The last gear of a toy robot's foot drive must sit fast on the wheel axle and pass up to 24 mN m to it at about 190 rpm. The axle is 2 mm thick, with 2.03 mm knurls at its ends that have to slip through, and its middle has a seat 2.2 mm thick and 6 mm long, whose knurl, on its middle 4 mm, stands 0.015 mm proud; measured from the start of that seat, the driving pinion (acetal, 10 teeth, module 0.5, profile shift +0.3, centre distance 10.5 mm) spans 3.2 to 6.9 mm, and its larger wheel begins at 6.9. The housing leaves a room of 17.5 mm diameter that begins 0.4 mm before the seat, there is no lubricant, and production is 200,000 a year.

From the centre distance I get 2 x 10.5 / 0.5 - 10 = 32 teeth, with a shift of -0.3 to balance the pinion's. The tip diameter is then 16.7 mm, 0.4 mm clear of the housing all round.

Acetal runs dry against the acetal pinion at this light load and 0.16 m/s, though like on like wears faster than an unlike pair, and moulding is the cheap way to make the teeth at this volume. They are 2.5 mm wide, from 3.5 to 6 mm along the seat, so they stay within the pinion's length and 0.9 mm short of its larger wheel. The tooth force is 24 / 8 = 3 N.

A 5 mm hub lengthens the grip to 5.7 mm of the seat, which takes in the whole knurl. The bore is 2.14 mm: the end knurls slip through, and the 2.2 mm seat presses in with 0.06 mm while its ridges bite. At 1.1 mm radius they carry 22 N together. A 0.3 mm lead-in on the toothed side starts the press.

The model, in CadQuery:

```python
"""Output gear. Z runs along the axle, whose seat begins at Z = -4.6."""

import math
import cadquery as cq

CORE_DRAFT = 0.7                # degrees, on the hub; the bore is straight
PLAY = 0.2                      # running clearance a side between mouldings
MODULE = 0.5
SHIFT = 0.3
BACKLASH = 0.1
OUTPUT_TEETH = 32
GEAR_ROOM = 5
GEAR_KNURL = 2.2


def sin(degrees):
    return math.sin(math.radians(degrees))


def cos(degrees):
    return math.cos(math.radians(degrees))


def tan(degrees):
    return math.tan(math.radians(degrees))


def polar(r, degrees):
    return r * cos(degrees), r * sin(degrees)


def post(d, z0, z1, draft=CORE_DRAFT):
    """A round post, d across at z0, that narrows toward z1."""
    end = d / 2 - abs(z1 - z0) * tan(draft)
    return (
        cq.Workplane("XZ")
        .polyline([(0, z0), (d / 2, z0), (end, z1), (0, z1)])
        .close()
        .revolve(360, (0, 0), (0, 1))
    )


OUTPUT_PLANE = (-1.1, 1.4)


def toothed(count, shift, z0, z1):
    """An involute wheel of 20 degrees with a tooth on +X."""
    pitch = MODULE * count / 2
    base, root, tip = pitch * cos(20), pitch + MODULE * (shift - 1.25), pitch + MODULE * (shift + 1)
    middle = (base + tip) / 2

    def involute(r):
        a = math.acos(min(base / r, 1))
        return math.tan(a) - a

    def half(r):
        thickness = MODULE * (math.pi / 2 + 2 * shift * tan(20)) - BACKLASH / 2
        return math.degrees(thickness / (2 * pitch) + involute(pitch) - involute(r))

    wheel = cq.Workplane("XY", origin=(0, 0, z0))
    for k in range(count):
        a = 360 * k / count
        foot = polar(root, a - half(base))
        wheel = wheel.lineTo(*foot) if k else wheel.moveTo(*foot)
        wheel = (
            wheel.lineTo(*polar(base, a - half(base)))
            .threePointArc(polar(middle, a - half(middle)), polar(tip, a - half(tip)))
            .lineTo(*polar(tip, a + half(tip)))
            .threePointArc(polar(middle, a + half(middle)), polar(base, a + half(base)))
            .lineTo(*polar(root, a + half(base)))
        )
    return wheel.close().extrude(z1 - z0)


def make_output_gear():
    bore = GEAR_KNURL - 0.06
    return (
        toothed(OUTPUT_TEETH, -SHIFT, *OUTPUT_PLANE)
        .union(post(5, OUTPUT_PLANE[0], -GEAR_ROOM + 2 * PLAY))
        .faces(">Z")
        .workplane(origin=(0, 0, 0))
        .cskHole(bore, bore + 2 * 0.3, 90)
    )


result = make_output_gear()
```
